Electrical equipment must carry its rating where the user can read it. On this laboratory mixer it goes on the front of the motor casing.

- Surface: a smooth painted cylinder, 92 mm in diameter, with 79 mm of plain height between two seams.
- Content: maker, type, serial number, voltage, power, speed and symbols, all readable from the front without turning the machine.
- The casing gets warm in use and is wiped with ethanol.
- Edges must not lift or catch a cloth.
- One per machine, 1,000 a year.

A label on a cylinder bends easily one way only, so it should be a plain rectangle of thin film. I use PET, which withstands ethanol and the warmth of a casing, and fix it with adhesive. Ethanol can still wipe ink off the face, so the film is clear and is printed on its back, where the cloth does not reach: first the text in white, then the black ground over it.

At 0.3 mm thick, the film is strained by only 0.3 / 92 = 0.3% when wrapped on the casing, so it has little tendency to spring off.

Seen from the front it is 66 mm wide and 22 mm high. Round the curve that is 2 × 46 × asin(33 / 46) = 74 mm of film. Going wider would turn the ends too far from the reader: at 66 mm they already face 46 degrees to the side.

The corners are rounded by 1 mm, so a cloth does not catch a sharp point. The outline is laser-cut, which needs no cutting die at this volume, and the film stays flat until it is smoothed onto the casing. Rolling it beforehand would not help: at 0.3% strain PET springs back flat, so it is the adhesive that holds the curve.

The part in CadQuery (millimetres):

```python
"""Rating plate."""

import cadquery as cq

BODY_D = 92
PLATE_W = 66
PLATE_H = 22
PLATE_T = 0.3


def film(outline, radius, thickness):
    """A label that is wrapped round the Z axis, with square-cut edges."""
    front = (
        cq.Workplane("XY")
        .circle(radius + thickness)
        .extrude(40, both=True)
        .intersect(outline)
        .faces("<Y")
        .val()
    )
    label = cq.Solid.makeSolid(front.thicken(-thickness).Shells()[0])
    return cq.Workplane(obj=label)


outline = (
    cq.Workplane("XZ")
    .rect(PLATE_W, PLATE_H)
    .extrude(60)
    .edges("|Y")
    .fillet(1)
)

result = film(outline, BODY_D / 2, PLATE_T)
```
